To release a drone's battery, the user presses the upper end of a rocking latch lever at each end wall. The lever needs a thumb piece that can be found and pressed with gloves on.

Heights are from the battery's underside:
- The lever's flat face is 36 mm wide and 3 mm thick, and ends at 104 mm. It pivots at 66 mm.
- Four M2 threads are at 85.3 and 101 mm, 14.3 mm either side of the middle.
- Two other screws, whose heads end at 64.3 mm, must stay reachable.
- A 6 mm coil spring comes through the lever at 84 mm on the middle line and pushes on this piece's back with up to 22 N.
- Thumb force is up to 15 N.
- 240 a year, used outdoors.

The pad must give grip and also serve as the spring's seat, so it is a solid plate milled from 6061-T6. It is 37 mm wide, 0.5 mm over the lever's edge on each side, and runs from 67 to 105 mm. That leaves the lower screws free.

It is 4 mm thick. Four slanted grooves, 4.6 mm wide and 2.5 mm deep, form two chevrons that a gloved thumb can feel. They leave 1.5 mm of metal and keep clear of the spring's seat in the middle, which stays at full thickness.

The M2 cap heads sink into 4.4 mm counterbores, 2 mm deep, so nothing catches the glove. A 0.8 mm chamfer takes the sharpness off the upper rim.

CAD program (build123d, mm):

```python
"""Latch grip."""

import math
from build123d import *

ADD, CUT = Mode.ADD, Mode.SUBTRACT
CLEAR = {2: 2.4, 2.5: 2.9, 3: 3.4, 4: 4.5}
M2_COUNTERBORE = 4.4  # DIN 974-1, for ISO 4762 heads in the milled pieces
LATCH_HALF = 18
GRIP_Y, GRIP_T, GRIP_EDGE = (67, 105), 4, 0.8
GRIP_SCREWS = [(x, y) for x in (-14.3, 14.3) for y in (85.3, 101)]


def rounded_corner(before, corner, after, r):
    """Where an arc of radius r leaves one leg of a corner, its middle, and where it meets the other."""
    u, v = (before - corner).normalized(), (after - corner).normalized()
    half = math.radians(u.get_angle(v)) / 2
    return corner + u * (r / math.tan(half)), corner + (u + v).normalized() * (r / math.sin(half) - r), corner + v * (r / math.tan(half))


def outline(points, r=0):
    """A polygon with its corners rounded by r, or by a point's third number."""
    if sum(a[0] * b[1] - a[1] * b[0] for a, b in zip(points, points[1:] + points[:1])) < 0:
        points = points[::-1]
    spots, radii = [Vector(*p[:2]) for p in points], [p[2] if len(p) > 2 else r for p in points]
    corners = [rounded_corner(spots[i - 1], p, spots[(i + 1) % len(spots)], radii[i]) if radii[i] else (p,) for i, p in enumerate(spots)]
    edges = []
    for corner, following in zip(corners, corners[1:] + corners[:1]):
        if len(corner) == 3:
            edges.append(Edge.make_three_point_arc(*corner))
        if (corner[-1] - following[0]).length > 1e-6:
            edges.append(Edge.make_line(corner[-1], following[0]))
    return Face(Wire(edges))


def pad(sketch, z0, z1, mode=ADD, on=Plane.XY):
    extrude(on.offset(z0) * sketch, amount=z1 - z0, dir=on.z_dir, mode=mode)


def boss(places, d, z0, z1, mode=ADD, on=Plane.XY):
    with Locations(*[on.location * Pos(x, y, (z0 + z1) / 2) for x, y in places]):
        Cylinder(d / 2, abs(z1 - z0), mode=mode)


def bore(places, d, z0, z1, on=Plane.XY):
    boss(places, d, z0, z1, CUT, on)


def slot(a, b, width, z0, z1, mode=CUT, on=Plane.XY):
    with BuildSketch(mode=Mode.PRIVATE) as sketch:
        with Locations(((a[0] + b[0]) / 2, (a[1] + b[1]) / 2)):
            SlotCenterToCenter(math.dist(a, b), width, rotation=math.degrees(math.atan2(b[1] - a[1], b[0] - a[0])))
    pad(sketch.sketch, z0, z1, mode, on)


half = LATCH_HALF + 0.5
with BuildPart() as grip:
    pad(outline([(half - 5, GRIP_Y[0]), (half, GRIP_Y[0] + 4), (half, GRIP_Y[1]), (-half, GRIP_Y[1]), (-half, GRIP_Y[0] + 4), (5 - half, GRIP_Y[0])], 3), 0, GRIP_T)
    chamfer(grip.edges().group_by(Axis.Z)[-1], GRIP_EDGE)
    for s in (-1, 1):
        for y in (74, 89.5):
            slot((s * 3.8, y), (s * 14, y + 4.5), 4.6, GRIP_T - 2.5, GRIP_T)
    bore(GRIP_SCREWS, CLEAR[2], 0, GRIP_T)
    bore(GRIP_SCREWS, M2_COUNTERBORE, GRIP_T - 2, GRIP_T)

result = grip.part
```
